A camera on a drone's nose is isolated from rotor vibration by four rubber balls. This part hangs from the balls and carries the camera's quick-release unit. Origin at the centre of the balls, y toward the aircraft's tail.

- Balls at (±49, ±49), each snapping into a 7 mm hole in a 2 mm plate.
- A safety tie goes through each ball and round the adjoining edge on the x side; its loop is 8 mm wide inside.
- The quick-release unit, 40 x 62 mm, hangs underneath, centred on (0, -18). It has M3 threads at x = ±14, y = 6 and -42.
- The screws go in from above.
- Camera mass up to 0.8 kg. Its pull is tripled at full lift when it is the only payload: 256 N then lifts 8.3 kg.
- Outdoor use; 120 pieces a year.

The work is to join four balls at the corners to four screws near the middle. A 2 mm plate of phenolic laminate suits the balls and carries the 25 N at full lift. It is flat, so routing finishes it.

Only the paths from ears to unit need material. The sides are drawn in by 20 mm, which leaves 74 mm of width across the middle, still wider than the 40 mm unit. Front and rear are drawn in by 10 mm. I stop there in front, because the unit's front screws lie 5 mm from that edge.

The ears keep 8 mm from ball centre to edge, as the tie's loop needs.

Two windows open the middle: 24 x 32 mm between the unit's screws and 32 x 18 mm behind it. All inner corners have a 5 mm radius. The screw holes are 3.4 mm.

The part in OpenSCAD (millimetres):

```openscad
// Gimbal carrier.

$fn = 96;

QUARTERS = [[1, -1], [1, 1], [-1, 1], [-1, -1]];  // signs of x and y at the four corners
CLEAR_3 = 3.4;  // clearance hole
PLATE_R = 5;
GIMBAL_Y = -220;
DAMPER_XY = 49;
GIMBAL_T = 2;
DAMPER_NECK = 7;
DAMPER_EAR = 8;
MOUNT_Y = -238;
MOUNT_SCREW = [14, 24];
eps = 0.01;

function four(x, y) = [for (s = QUARTERS) [s[0] * x, s[1] * y]];

DAMPERS = four(DAMPER_XY, DAMPER_XY);
MOUNT_SCREWS = [for (p = four(MOUNT_SCREW[0], MOUNT_SCREW[1])) [p[0], MOUNT_Y - GIMBAL_Y + p[1]]];

module rounded_rectangle(x, y, r) {
    offset(r = r)
        square([x - 2 * r, y - 2 * r], center = true);
}

// Rounds outer corners, then inner ones.
module round_corners(r) {
    offset(r = -r) offset(delta = r)
        offset(r = r) offset(delta = -r)
            children();
}

// A plate with an ear for each damper, drawn in between the ears.
module damper_plate(waist_x, waist_y) {
    edge = DAMPER_XY + DAMPER_EAR;
    mouth = DAMPER_XY - DAMPER_EAR;

    difference() {
        round_corners(PLATE_R)
            difference() {
                rounded_rectangle(2 * edge, 2 * edge, DAMPER_EAR);
                for (side = [[0, waist_x], [180, waist_x], [90, waist_y], [270, waist_y]]) {
                    waist = side[1];
                    rotate(side[0])
                        polygon([
                            [edge + eps, -mouth - eps],
                            [edge + eps, mouth + eps],
                            [edge - waist, mouth - waist],
                            [edge - waist, waist - mouth]
                        ]);
                }
            }
        for (p = DAMPERS)
            translate(p)
                circle(d = DAMPER_NECK);
    }
}

module gimbal_carrier_sketch() {
    difference() {
        damper_plate(20, 10);
        translate([0, 26])
            rounded_rectangle(32, 18, PLATE_R);
        translate([0, MOUNT_Y - GIMBAL_Y])
            rounded_rectangle(24, 32, PLATE_R);
        for (p = MOUNT_SCREWS)
            translate(p)
                circle(d = CLEAR_3);
    }
}

linear_extrude(height = GIMBAL_T)
    gimbal_carrier_sketch();
```
